Under the deck of a bench syringe pump hangs a size 17 stepper motor that drives a screw above the deck by a toothed belt, and this piece carries the motor and lets the belt be tensioned by 1.5 mm either way. With the shaft's axis at the motor's face as datum, the motor has four M3 threads on a 31 mm square and a 22 mm pilot; the deck's underside is 27.5 mm above, with M3 screws at 8.5 and 20.5 mm forward and 15 mm to each side; and the 6 mm belt rises 14.5 mm forward, 15 mm across its two runs. At the motor's full 0.28 N m on a 5.1 mm pitch radius the belt pulls up with 55 N; there is room for 30 mm forward, 24 mm to each side and 24 mm below, the place is dry, and 500 pumps a year need one each.

One bend in 1.5 mm galvanised sheet gives both faces that are needed: an upright for the motor and a flange, 24.5 mm long, that screws up against the deck. The zinc is enough in a dry case, so nothing is painted.

The upright's four 3.4 mm screw slots and its 22.5 mm pilot opening are all stretched by 3 mm vertically. The motor can thus move 1.5 mm up or down to set the belt, while the pilot opening still guides it sideways.

The belt passes through a 14 x 20 mm window in the flange, with 4 mm free on each side of its width. Its pull lies between the two rows of deck screws, but 13.75 mm in front of the upright's middle. Beside the pilot opening 16.5 mm of the 39 mm width remains, with a section modulus of 6.2 mm³, so the bending stress is at most 55 × 13.75 / 6.2 = 122 MPa, which this mild steel carries.

CAD program (OpenSCAD, mm):

```openscad
// Motor bracket.

$fn = 96;

DECK_Z = 58;
SHELL_T = 1.5;
M3_CLEAR = 3.4;
M3_LOOSE = 3.8;
AXIS_RISE = 21;
AXIS_Z = DECK_Z + AXIS_RISE;
RIGHT_X = 76;
RIGHT_T = 8;
BASE_END = 106.5;
BRACKET_SCREWS = [for (x = [90.5, 102.5], y = [-15, 15]) [x, y]];
SHIM_T = 1;
PULLEY_X = RIGHT_X + RIGHT_T + SHIM_T;
BELT_X = PULLEY_X + 11.5;
BELT_CENTRES = 50;
// NEMA 17 face
MOTOR_X = PULLEY_X - 3;
MOTOR_Z = AXIS_Z - BELT_CENTRES;
MOTOR_HOLES = 31;
BRACKET_T = 1.5;
BRACKET_W = 39;
BRACKET_L = BASE_END - MOTOR_X;
BRACKET_H = 49;
TENSION = 3;
// through bracket, deck and base, which rims it against spills
BELT_SLOT = [14, 20];
SLOT_R = 3.5;

top = DECK_Z - SHELL_T - MOTOR_Z;
eps = 0.01;

// Side view of the block with its rounded corner, inset from the outer skin
// and run past the open ends by over.
module side(inset = 0, over = 0) {
    hull() {
        translate([2 * BRACKET_T, top - 2 * BRACKET_T])
            circle(r = 2 * BRACKET_T - inset);
        polygon([
            [inset, top - BRACKET_H - over],
            [BRACKET_L + over, top - BRACKET_H - over],
            [BRACKET_L + over, top - inset]
        ]);
    }
}

// Upright slot that lets the motor slide to tension the belt.
module tension_slot(d) {
    hull()
        for (y = [-TENSION / 2, TENSION / 2])
            translate([0, y]) circle(d = d);
}

difference() {
    rotate([90, 0, 0])
        linear_extrude(height = BRACKET_W, center = true)
            difference() {
                side();
                side(inset = BRACKET_T, over = 1);
            }

    // belt slot
    translate([BELT_X - MOTOR_X, 0, top - BRACKET_T - eps])
        linear_extrude(height = BRACKET_T + 2 * eps)
            offset(r = SLOT_R)
                square([BELT_SLOT[0] - 2 * SLOT_R, BELT_SLOT[1] - 2 * SLOT_R], center = true);

    // motor boss and screws
    translate([-eps, 0, 0])
        rotate([90, 0, 90])
            linear_extrude(height = BRACKET_T + 2 * eps) {
                tension_slot(22.5);
                for (y = [-1, 1], z = [-1, 1])
                    translate([y, z] * MOTOR_HOLES / 2)
                        tension_slot(M3_CLEAR);
            }

    // deck screws
    for (p = BRACKET_SCREWS)
        translate([p[0] - MOTOR_X, p[1], top - BRACKET_T - eps])
            cylinder(r = M3_LOOSE / 2, h = BRACKET_T + 2 * eps);
}
```
